- Lower plate of the last arm link on a demolition machine, a box between two side plates.
- Datum: the link's foot pivot; x toward the tool, z up.
- Side plates: inner faces 124 mm apart.
- Upper plate, 8 mm: outer face from (85, 62) to (860, 43).
- Foot hub: 85 mm diameter at (0, 0). Tool hub: 70 mm diameter at (860, 0); the plate is to be joined to it.
- A third hub, 70 mm diameter, sits at (750, 0). Its grease nipple points square to this plate, and a grease gun must get onto it from below.
- Bending in the link: 18 kNm at the foot pivot, falling to 11 kNm at x = 750. Slewing against the work adds some twist.
- Rubble and dust outside; the inside can't be painted again.
- Yearly number: 150.

One folded piece can be both the box's floor and its end wall, so I laser cut it from 8 mm S355 and bend it once, with a 20 mm inside radius. It is 124 mm wide, to fit between the sides.

From the fold at (125, -85) it rises toward the tool, following the bending as it falls off. It ends at (860, -43), where its inner face lies on the 70 mm hub and can be welded to it.

The other leg turns up behind the foot hub and keeps rubble out. It meets the upper plate and is welded to it over the full 124 mm, so that the end wall takes the twist from that plate. A leg 5.8 mm shorter would miss the weld, and leave a slot that lets dust and rain into a box that can't be painted again. The box still breathes through the 22 mm grease hole.

A 22 mm hole under the hub at x = 750 lets the grease gun in. That is also the weakest section. The two plates are 87 mm apart there, so 11 kNm puts 126 kN into this one if the sides are given no share. On 102 x 8 mm that is 155 MPa.

CAD program (CadQuery, mm):

```python
"""Arm 3 belly."""

import math
import cadquery as cq

ARM_3 = 860
ROCKER_PIVOT = (750, 0)
JAW_PIN = 80
TAIL_PIN = 70
BIG_PIN = 50
PIN = 40
HUB_D = {JAW_PIN: 118, TAIL_PIN: 104, BIG_PIN: 85, PIN: 70}
ARM_HALF = 70
PLATE_T = 8
PLATE_BEND = 20
ARM_3_NOSE = HUB_D[PIN] / 2 + PLATE_T  # back and belly run on to the tool's hub and are welded to it
ARM_3_BELLY = [(125, -85), (ARM_3, -ARM_3_NOSE)]


def polar(start, length, angle):
    return start[0] + length * math.cos(math.radians(angle)), start[1] + length * math.sin(math.radians(angle))


def heading(a, b):
    return math.degrees(math.atan2(b[1] - a[1], b[0] - a[0]))


slope = heading(*ARM_3_BELLY)
top = (88.5, 51.6)
bend, nose = ARM_3_BELLY
leg = heading(top, bend)
turn = slope - leg
inner_bend = polar(bend, PLATE_T / math.cos(math.radians(turn / 2)), leg + turn / 2 + 90)

# the folded leg meets the back and is welded to it
belly = (
    cq.Workplane("XZ")
    .polyline([top, bend, nose, polar(nose, PLATE_T, slope + 90), inner_bend, polar(top, PLATE_T, leg + 90)])
    .close()
    .extrude(ARM_HALF - PLATE_T, both=True)
    .edges(cq.selectors.NearestToPointSelector((bend[0], 0, bend[1])))
    .fillet(PLATE_BEND + PLATE_T)
    .edges(cq.selectors.NearestToPointSelector((inner_bend[0], 0, inner_bend[1])))
    .fillet(PLATE_BEND)
)

# the grease gun reaches the rocker's hub
along, up = polar((0, 0), 1, slope), polar((0, 0), 1, slope + 90)
grease_hole = (
    cq.Workplane(cq.Plane(origin=(ROCKER_PIVOT[0], 0, 0), xDir=(along[0], 0, along[1]), normal=(up[0], 0, up[1])))
    .circle(22 / 2)
    .extrude(-ARM_HALF)
)

result = belly.cut(grease_hole)
```
